Inside a robot's head, electric leads pass close to a greased, toothed sector that swings. Design a guard that keeps them apart. Datum: the sector's pivot axis.

- Sector: 40.6 mm tip radius, 14 mm wide. Its rear edge never rises above 25 degrees below horizontal.
- It swings in a slot 18 mm wide. Between 16 and 34 mm below the pivot the slot opens sideways into the lead room.
- Rear wall of the slot: 39.5 mm behind the pivot, but 43.5 mm from 25 mm below the pivot upward, where a channel takes an earth wire. Leads also pass there.
- Worm housing below: 36 mm across, centre 49.5 mm down. The worm must reach the sector.
- Two bushes, 20 mm across, stand 1.8 mm proud of the slot's walls on the pivot axis. They are pressed in after the guard is in place.
- No load beyond the leads' own push. Sixty a year.

Only 2 mm is free on each side of the sector, so the guard has to be thin. It carries no load, and I print it in PA12 powder, which gives thin walls in a U shape without tooling.

Two cheeks, 1.2 mm thick, leave 0.5 mm to the sector and 0.3 mm to the slot's wall. They cover all but the lowest 1 mm of the height at which the slot opens to the leads. A 1 mm bridge joins them behind the sector, curved 0.6 mm outside its tips and cut flat 39.3 mm behind the pivot, so that it stays out of the earth wire's channel. It stops just above the worm housing, so the mesh stays open.

The guard needs no screws. Each cheek rises to a cradle of 20.4 mm round the pivot, and the bushes enter these cradles as they are pressed in. A cradle is open at the top, but its mouth is narrower than the bush. So the bushes hold the guard up, while the slot's walls keep it from moving sideways.

The model, in CadQuery:

```python
"""Sector guard. The sector's pivot axis runs along y, through x = -173 and z = 25; x points rearward and z up."""

import cadquery as cq

DRUM_FLOOR = -133.5
SHIELD_R, SHIELD_Y, SHIELD_Z, SHIELD_T, SHIELD_GAP = 42.2, (7.5, 8.7), (-8, 12, 31), 1, 0.2  # the sector's guard
UPPER_PIVOT = (-173, 25)
WORM_MODULE = 2
WORM_D = 23
WORM_TEETH = 38
SECTOR_R = WORM_MODULE * WORM_TEETH / 2
WORM_OFFSET = WORM_D / 2 + SECTOR_R
WORM_HOUSING_D = 36
BUSH_D = 20
WORM_Z = UPPER_PIVOT[1] - WORM_OFFSET


def oblong(x0, x1, z0, z1, y):
    """A block from -y to y."""
    return cq.Workplane("XY", origin=(x0, -y, z0)).box(x1 - x0, 2 * y, z1 - z0, centered=False)


def disc(x, z, d, y):
    """A disc across the y axis, from -y to y."""
    return cq.Workplane("XZ", origin=(x, 0, z)).circle(d / 2).extrude(y, both=True)


def make_sector_guard():
    """Walls the sector off from the leads on both sides and behind it, and hangs on the pivot's bushes."""
    (x, z), (inner, outer), (low, high, top) = UPPER_PIVOT, SHIELD_Y, SHIELD_Z
    back, cradle = DRUM_FLOOR - SHIELD_GAP, BUSH_D / 2 + 2.6
    hanger = oblong(x - cradle, x + cradle, low, top, outer).edges("|Y and >Z").fillet(2)
    sides = (
        disc(x, z, 2 * SHIELD_R, outer)
        .intersect(oblong(x - SHIELD_R, back, low, high, outer))
        .union(hanger)
        .cut(disc(x, z, BUSH_D + 2 * SHIELD_GAP, outer + 1))
        .cut(oblong(x - SHIELD_R - 1, back + 1, low - 1, top + 1, inner))
    )
    hollow = disc(x, z, 2 * (SHIELD_R - SHIELD_T), outer + 1).intersect(
        oblong(x - 1, back - SHIELD_T, low, z, outer + 1)
    )
    bridge = (
        disc(x, z, 2 * SHIELD_R, outer)
        .intersect(oblong(x, back, WORM_Z + WORM_HOUSING_D / 2 + SHIELD_GAP, high, outer))
        .cut(hollow)
    )
    return bridge.union(sides)


result = make_sector_guard()
```
